Upper shell of a hand-worn transmitter for a toy. Millimetres; x along the straps, z from the back's outside, origin central. Body limit 55 x 35 x 12.
- Back shell meets it at z 2.5. Four thread-forming screws 1.4 x 5 come through at (±13, ±11), heads at z 1.3.
- Circuit board 41 x 25, cut away round the screws, top at z 7.1; it must be held down near (±19, ±7.5).
- Switch at (10, 0), top z 9.2, travel 0.25, worked from the face.
- Lamps under the face at y 0, x 4, -1.5, -7 and -12.5.
- Charging plug, 2.5 diameter, enters the +y flank at x 0, z 4.5. A charge lamp shows through the other flank at x 5, z 4.5.
- Straps 2 thick leave at z 2.5: one 25 wide at -x, two 9 wide at +x, y ±8.
- 200,000 a year.

ABS, injection moulded, with 1 mm walls: 48 x 30 mm, and 10.8 mm high with the back.

The seam is low, at z 2.5, so this shell holds most of the depth. The strap openings are then plain notches in its rim. Only the two flank holes, 3.0 mm for the plug and 1.6 for the lamp, need side cores.

Four 3.2 mm bosses take the screws, and four pins press on the board's ends. The lamps shine through slots of 1.2 x 1.8 mm.

The button is a tongue in the face, so there is no loose key. It is rooted toward the +x end, 8.5 mm from its plunger, and 1.3 mm thick. The plunger starts 0.2 mm above the switch, so a press bends it 0.45 mm: 1.5 x 1.3 x 0.45 / 8.5² = 1.2% strain, a little more in the 3 mm neck. That should be cycled on samples.

The model, in CadQuery:

```python
"""Watch case."""

import math
import cadquery as cq

WALL = 1.0
DRAFT = 1.0
SLIT = 0.6
SWITCH_H = 2.1
KEY_GAP = 0.2
BOSS_D = 3.2
PILOT_D = 1.1
WATCH_L, WATCH_W, WATCH_H, WATCH_CORNER, WATCH_ROUND = 48.0, 30.0, 10.5, 6.0, 3.5
WATCH_SEAM = 2.5
WATCH_PANEL_T = 0.3
WATCH_SCREWS = [(x, y) for x in (-13, 13) for y in (-11, 11)]
WATCH_BUTTON_X, WATCH_BUTTON_D, WATCH_TONGUE_LEN, WATCH_SWITCH_X = 12.0, 6.0, 6.5, 10.0
WATCH_LAMPS = [(4 - 5.5 * k, 0) for k in range(4)]
JACK_Z = 4.5
JACK_HOLE_D = 3.0
CHARGE_LAMP_X = 5.0
WATCH_BOARD_T = 0.8
WATCH_BOARD_Z = 6.3
WATCH_BOARD_PADS = [(x, y) for x in (-19, 19) for y in (-7.5, 7.5)]
STRAP_W = 25.0
STRAP_T = 2.0
STRAND_W = 9.0
STRAP_PEG_Y = (STRAP_W - STRAND_W) / 2


def lean(height, angle=DRAFT):
    return height * math.tan(math.radians(angle))


def pin(d, z0, z1, points, draft=DRAFT):
    """Drafted bosses or cored holes: d across at z0, narrower toward z1."""
    height = abs(z1 - z0)
    cone = cq.Solid.makeCone(
        d / 2, d / 2 - lean(height, draft), height, cq.Vector(0, 0, 0), cq.Vector(0, 0, 1 if z1 > z0 else -1)
    )
    return cq.Workplane(origin=(0, 0, z0)).pushPoints(points).eachpoint(lambda loc: cone.moved(loc), True)


def pads(w, l, z0, z1, points):
    """Rectangles, laid at z0 and drawn up to z1 with draft."""
    return cq.Workplane(origin=(0, 0, z0)).pushPoints(points).rect(w, l).extrude(z1 - z0, taper=DRAFT)


def keyhole(d, neck_w, neck_len, slit):
    """The slit round a button's tongue: a ring about the origin, open toward its root at +x."""
    return (
        cq.Sketch()
        .circle(d / 2 + slit)
        .push([(neck_len / 2, 0)])
        .rect(neck_len, neck_w + 2 * slit)
        .reset()
        .circle(d / 2, mode="s")
        .push([((neck_len + slit) / 2, 0)])
        .rect(neck_len + slit, neck_w, mode="s")
        .reset()
        .clean()
    )


def watch_outline(inset=0):
    return (
        cq.Sketch()
        .rect(WATCH_L - 2 * inset, WATCH_W - 2 * inset)
        .vertices()
        .fillet(WATCH_CORNER - inset)
        .reset()
    )


def cup(outline, rim_z, floor_z, edge_r, draft=1.5):
    """A drafted solid from its rim to its floor, whose edge is rounded."""
    return (
        cq.Workplane(origin=(0, 0, rim_z))
        .placeSketch(outline)
        .extrude(floor_z - rim_z, taper=draft)
        .faces(">Z")
        .edges()
        .fillet(edge_r)
    )


def flank_holes():
    """Side cores: the charging socket's hole in one flank, the charge lamp's in the other."""
    y = WATCH_W / 2 - 2
    jack = cq.Workplane("XZ", origin=(0, y, JACK_Z)).circle(JACK_HOLE_D / 2).extrude(-8)
    lamp = cq.Workplane("XZ", origin=(CHARGE_LAMP_X, -y, JACK_Z)).circle(1.6 / 2).extrude(8)
    return jack, lamp


def watch_case_skin():
    panel = (
        cq.Workplane(origin=(0, 0, WATCH_H))
        .placeSketch(watch_outline(WATCH_ROUND + 0.3))
        .extrude(WATCH_PANEL_T, taper=20)
    )
    return cup(watch_outline(), WATCH_SEAM, WATCH_H, WATCH_ROUND).union(panel)


def make_watch_case():
    ceiling, end = WATCH_H - WALL, (WATCH_L - WATCH_CORNER) / 2 + WALL
    board_top = WATCH_BOARD_Z + WATCH_BOARD_T

    case = watch_case_skin().cut(cup(watch_outline(WALL), WATCH_SEAM, ceiling, WATCH_ROUND - WALL))

    # Screw bosses, with straight pilot holes and a lead-in at each mouth
    pilots = (
        cq.Workplane(origin=(0, 0, WATCH_SEAM))
        .pushPoints(WATCH_SCREWS)
        .circle(PILOT_D / 2)
        .extrude(ceiling - 0.2 - WATCH_SEAM)
    )
    case = (
        case.union(pin(BOSS_D, ceiling + 0.2, WATCH_SEAM, WATCH_SCREWS, 0.6))
        .cut(pilots)
        .cut(pin(PILOT_D + 0.4, WATCH_SEAM, WATCH_SEAM + 0.3, WATCH_SCREWS, 45))
    )

    # Board pads and the switch's key
    case = case.union(pin(1.6, ceiling + 0.2, board_top, WATCH_BOARD_PADS)).union(
        pin(1.6, ceiling, board_top + SWITCH_H + KEY_GAP, [(WATCH_SWITCH_X, 0)])
    )

    # Button slit and lamp windows
    slit = (
        cq.Workplane(origin=(WATCH_BUTTON_X, 0, ceiling - 0.1))
        .placeSketch(keyhole(WATCH_BUTTON_D, 3, WATCH_TONGUE_LEN, SLIT))
        .extrude(2 * WALL)
    )
    case = case.cut(slit).cut(pads(1.2, 1.8, ceiling, WATCH_H + WATCH_PANEL_T, WATCH_LAMPS))

    # Notches for the wide strap at -x, and for the two narrow ones at +x
    notch_top = WATCH_SEAM + STRAP_T
    case = case.cut(pads(WATCH_CORNER, STRAP_W + 0.3, WATCH_SEAM, notch_top, [(-end, 0)])).cut(
        pads(WATCH_CORNER, STRAND_W + 0.3, WATCH_SEAM, notch_top, [(end, way * STRAP_PEG_Y) for way in (-1, 1)])
    )

    for hole in flank_holes():
        case = case.cut(hole)
    return case


result = make_watch_case()
```
